- Carries the tilting head of a card reader on its neck and stops the tilt at both ends.
- Datum: the pivot axis, along x; y up the head, z towards the head, mm.
- Head: flat back at z 10, with 3 mm screws at (±36, 12) and (±36, -24).
- Neck: leans 18° forward from upright, while the head leans back. Its top is 13 thick and 36 wide over two cheeks of Ø12; its front face flares by 1.7°. Its flat top reaches z 7 when the head is 60° from upright.
- Travel: 25° to 60° from upright.
- Pivot: M4 screw. From the right, springs press a hexagon sleeve, 8 across flats, on the neck with 210 N; the sleeve must not turn in this part. On the left, an M4 lock nut, 7 across flats.
- Abuse: 5.1 N m about the pivot, against either stop.
- Volume: 20,000 a year.

The 210 N has to reach the neck without bending this part, or creep would change the friction. So the fork is 37.5 mm wide for a 36 mm neck. The left ear touches its cheek, the right one stands 1.5 mm clear, and the sleeve slides through it in a hexagon hole of 8.3 mm. The nut sits in a pocket 2.4 mm deep in the left ear.

A plate of 82 x 46 x 3 mm screws to the head. Its face at z 7 meets the neck's flat top at 60 degrees. At 25 degrees, a wall between the ears meets the neck's front about 8.6 mm below the pivot. There 5.1 N m makes about 600 N, spread over roughly 2 x 32 mm: 9 MPa.

Glass-filled polyamide, PA6-GF30, takes that and suits injection moulding. Two side slides form the ears' outer faces, the holes and the nut's pocket.

CAD program (CadQuery, mm):

```python
"""Head mount. About the pivot. The wall between the ears meets the neck when the head stands steepest."""

from math import cos, radians, sin, tan
import cadquery as cq

DRAFT = 0.6
PLAY = 0.15
BIG_CLEAR = 3.3
TILT_MIN = 25
PIVOT_D = 4
MOUNT, MOUNT_Y, MOUNT_T, MOUNT_GAP, STOP_Y, STOP_T = (82, 46), -6, 3, 7, -10, 3
MOUNT_SCREWS = [(x, MOUNT_Y + y) for y in (18, -18) for x in (-36, 36)]
NECK_LEAN = 18
NECK_TAPER = 1.7
EAR_R, EAR_FLANK, EAR_SPAN, NUT_SINK = 7.5, 30, 48, 2.4
KNUCKLE_R = 6.5
KNUCKLE_WIDTH = 36
FORK_GAP = 1.5
SLEEVE_FLATS = 8


def level(z):
    return cq.Workplane("XY", origin=(0, 0, z))


lean, flank = radians(TILT_MIN + NECK_LEAN - NECK_TAPER), radians(EAR_FLANK)
land = [(y, (KNUCKLE_R + y * sin(lean)) / cos(lean)) for y in (STOP_Y - STOP_T / 2, STOP_Y)]
tip, root = (EAR_R * cos(flank), -EAR_R * sin(flank)), EAR_R / cos(flank) + MOUNT_GAP * tan(flank)

mount = (
    level(MOUNT_GAP)
    .center(0, MOUNT_Y)
    .rect(*MOUNT)
    .extrude(MOUNT_T)
    .edges("|Z")
    .fillet(5)
    .copyWorkplane(level(MOUNT_GAP))
    .pushPoints(MOUNT_SCREWS)
    .circle(BIG_CLEAR / 2)
    .cutBlind(MOUNT_T)
)

ears = (
    cq.Workplane("YZ")
    .polyline([(-tip[0], tip[1]), tip, (root, MOUNT_GAP), (-root, MOUNT_GAP)])
    .close()
    .extrude(EAR_SPAN / 2, both=True)
    .union(cq.Workplane("YZ").circle(EAR_R).extrude(EAR_SPAN / 2, both=True))
    .cut(cq.Workplane("YZ").circle(PIVOT_D / 2 + PLAY).extrude(EAR_SPAN / 2, both=True))
)
mount = mount.union(ears)

# room for the knuckle, with a gap on the right; the sleeve's play lets the left ear lie flat on its cheek
mount = (
    mount.copyWorkplane(level(MOUNT_GAP))
    .center(FORK_GAP / 2, 0)
    .rect(KNUCKLE_WIDTH + FORK_GAP, MOUNT[1])
    .cutBlind(-MOUNT_GAP - EAR_R - 1, taper=-DRAFT)
)

# the sleeve slides in the right ear but cannot turn, so tilting never works the screw loose
sleeve = (
    cq.Workplane("YZ")
    .polygon(6, (SLEEVE_FLATS + 2 * PLAY) / cos(radians(30)))
    .extrude(EAR_SPAN / 2)
)
mount = mount.cut(sleeve)

stop = (
    cq.Workplane("YZ")
    .polyline(
        [
            *land,
            (STOP_Y + PLAY, MOUNT_GAP),
            (STOP_Y - STOP_T - 1, MOUNT_GAP),
            (STOP_Y - STOP_T, land[0][1]),
        ]
    )
    .close()
    .extrude(EAR_SPAN / 2, both=True)
)
mount = mount.union(stop)

# pocket for the ISO 10511 M4 nut
nut = (
    cq.Workplane("YZ", origin=(-EAR_SPAN / 2, 0, 0))
    .polygon(6, 2 * 3.6 / cos(radians(30)))
    .extrude(NUT_SINK)
)
mount = mount.cut(nut)

result = mount
```
